Close the open back of a battery monitor and carry it, about 0.5 kg, on the pack's tray. Coordinates (y, z) in mm, from the pack's centreline and the car's floor; everything meets in one upright plane, the case on one side of it and the tray on the other.

- Monitor case: rim from y -104 to 134 and z 55 to 139, stepping down to z 127 left of y -48. M4 threads at (-99.5, 73), (-99.5, 108), (129.5, 73), (129.5, 108), (12, 134.5).
- Tray: two M6 bosses, 12 mm across, at (-124, 38) and (98, 38).
- Two board connectors, 64.2 x 16, come through at (-50, 111) and (62, 111).
- A cable clamp snaps in with two 5 mm pegs at (119, 107) and (119, 127), for a sheet of 1.9; it passes on the cable's pull.

Dry interior, road vibration. 200,000 a year.

All neighbours lie in one plane, so a flat blank does the whole job and needs no bends. I take 1.9 mm S355: the clamp's pegs ask for that thickness, and it is stiff enough to carry a case of half a kilogram on two bolts.

The outline follows the case's rim. Below it two legs run down to z 28 and surround the tray's bosses; the left one reaches out to y -135, because its boss lies outside the case. The legs widen into the plate at their roots. They bend most at the bolts, since the case stands above them; there they are still over 40 mm wide.

The connector windows are 65.2 x 17 mm, half a millimetre clear all round. Holes are 4.5 mm for the case's screws, 6.6 mm for the bolts and 5 mm for the pegs. A progressive die pierces and parts it. It is tumbled, since wires pass its edges, then zinc-plated.

The part in OpenSCAD (millimetres):

```openscad
// Monitor plate.

$fn = 96;
eps = 0.01;

M4_CLEAR = 4.5;
M6_CLEAR = 6.6;
BRACKET_T = 1.9;
CLIP_HOLE = 5;
MONITOR_RIM = 309.2;
MONITOR_BOTTOM = 55;
MONITOR_X = MONITOR_RIM - BRACKET_T;
MONITOR_PLAN = [[134, 139, 9], [-6, 139, 20], [-48, 127, 20], [-104, 127, 9]];  // y, z, radius
MONITOR_SCREWS = [[-99.5, 73], [-99.5, 108], [129.5, 73], [129.5, 108], [12, 134.5]];  // y, z
MONITOR_BOLTS = [[-124, 38], [98, 38]];  // y, z
MONITOR_LEGS = [[-104, 66, 6], [-135, 48, 6], [-135, 28, 6], [-90, 28, 10], [-62, MONITOR_BOTTOM, 10],
                [68, MONITOR_BOTTOM, 8], [84, 28, 6], [112, 28, 6], [134, MONITOR_BOTTOM, 9]];
SENSE_PLUGS = [[-50, 111], [62, 111]];
SENSE_HEADER = [64.2, 16];
PLUG_RADIUS = 1;
STAY_Y = 119;
STAY_PEGS = [107, 127];

function xy(p) = [p[0], p[1]];
function unit(v) = v / norm(v);

// The arc that rounds the corner "here" = [u, v, radius] between its neighbours.
function corner(before, here, after) =
    let (
        p = xy(here),
        r = here[2],
        a = unit(xy(before) - p),
        b = unit(xy(after) - p),
        half = acos(a * b) / 2,
        centre = p + unit(a + b) * r / sin(half),
        start = p + a * r / tan(half) - centre,
        from = atan2(start[1], start[0]),
        turn = sign(a[1] * b[0] - a[0] * b[1]) * (180 - 2 * half),
        steps = ceil($fn * abs(turn) / 360)
    )
    [for (i = [0 : steps]) centre + r * [cos(from + turn * i / steps), sin(from + turn * i / steps)]];

// A closed outline through corners [u, v, radius].
module outline(points) {
    n = len(points);
    polygon([
        for (i = [0 : n - 1])
            each corner(points[(i + n - 1) % n], points[i], points[(i + 1) % n])
    ]);
}

module about(place, width, length, radius) {
    translate(place)
        offset(r = radius)
            square([width - 2 * radius, length - 2 * radius], center = true);
}

module circles(places, diameter) {
    for (p = places)
        translate(p)
            circle(d = diameter);
}

// Stands a y, z drawing up at x.
module at_x(x) {
    translate([x, 0, 0])
        rotate([90, 0, 90])
            children();
}

module plate() {
    difference() {
        at_x(MONITOR_X)
            linear_extrude(BRACKET_T)
                outline(concat(MONITOR_LEGS, MONITOR_PLAN));

        at_x(MONITOR_X - eps)
            linear_extrude(BRACKET_T + 2 * eps) {
                for (plug = SENSE_PLUGS)
                    about(plug, SENSE_HEADER[0] + 1, SENSE_HEADER[1] + 1, PLUG_RADIUS);
                circles(MONITOR_SCREWS, M4_CLEAR);
                circles(MONITOR_BOLTS, M6_CLEAR);
                circles([for (z = STAY_PEGS) [STAY_Y, z]], CLIP_HOLE);  // for the pegs of the cable stay
            }
    }
}

plate();
```
